The stand under our chemical cabinet has a rectangular base frame that lies on the ground, 1050 mm wide and 670 mm deep over its outer faces. Please design the member that forms its left or right side.

It meets the front and rear rails. These are 40 x 40 mm square steel tubes with 3 mm walls, cut at 45° at both ends and vented. In each inside corner a triangular steel anchor plate, 8 mm thick, is welded along 120 mm of your member, flush with its underside.

The legs stand on the front and rear rails, so the weight doesn't reach this part. A driver may pull a hose with 300 N at 890 mm above the ground; let one side member carry that moment alone. Acid fumes and drips reach the stand, so no hollow may stay open. 120 a year, two per cabinet.

The front and rear rails set the section. A 40 x 40 x 3 mm tube in S235 meets their mitres wall to wall and welds to them and to the anchor plates.

Both ends are sawn at 45°, which makes the rail 670 mm long outside and 590 mm inside. Square cuts would leave open tube ends at the corners, where acid could get in, and they would need caps. The mitres also join this hollow to those of the vented rails, so it needs no vent of its own. Left open, though, their vents, a 3 mm hole in the underside of each rail, would let acid into this hollow too. The designer of those rails is therefore asked to have both closed after coating, before the stand is set down: a tapered PP plug is driven into each hole and cut flush, as the rails lie on the ground.

The pull acts 870 mm above the rail's axis, which gives 300 x 870 = 261,000 N mm. With its rounded corners the tube has a section modulus of about 4,560 mm³, so the stress is 57 MPa, far below the steel's 235. The rail is powder-coated with the finished stand, because coating it earlier would burn off at the welds.

The part in FreeCAD (millimetres):

```python
"""Base side rail."""

import FreeCAD as App
import Part
from FreeCAD import Vector

TUBE, TUBE_WALL, TUBE_R = 40, 3, 7
BASE_DEPTH = 670


def slab(w, h, start, end, r):
    """Rectangular bar along X with corner radius r."""
    box = Part.makeBox(end - start, w, h, Vector(start, -w / 2, -h / 2))
    corners = [e for e in box.Edges if abs(e.Length - (end - start)) < 1e-6]
    return box.makeFillet(r, corners)


length = BASE_DEPTH

# The tube starts overlong, and the mitres trim it to length
start, end = -length / 2 - TUBE, length / 2 + TUBE
outer = slab(TUBE, TUBE, start, end, TUBE_R)
inner = slab(TUBE - 2 * TUBE_WALL, TUBE - 2 * TUBE_WALL, start, end, TUBE_R - TUBE_WALL)
tube = outer.cut(inner)

# 45 degree mitres, with the long side of the rail at -Y
mid = (length - TUBE) / 2
outline = Part.makePolygon([
    Vector(-mid - TUBE, -TUBE, -TUBE),
    Vector(mid + TUBE, -TUBE, -TUBE),
    Vector(mid - TUBE, TUBE, -TUBE),
    Vector(-mid + TUBE, TUBE, -TUBE),
    Vector(-mid - TUBE, -TUBE, -TUBE),
])
mitre = Part.Face(outline).extrude(Vector(0, 0, 2 * TUBE))

result = tube.common(mitre)
Part.show(result)
```
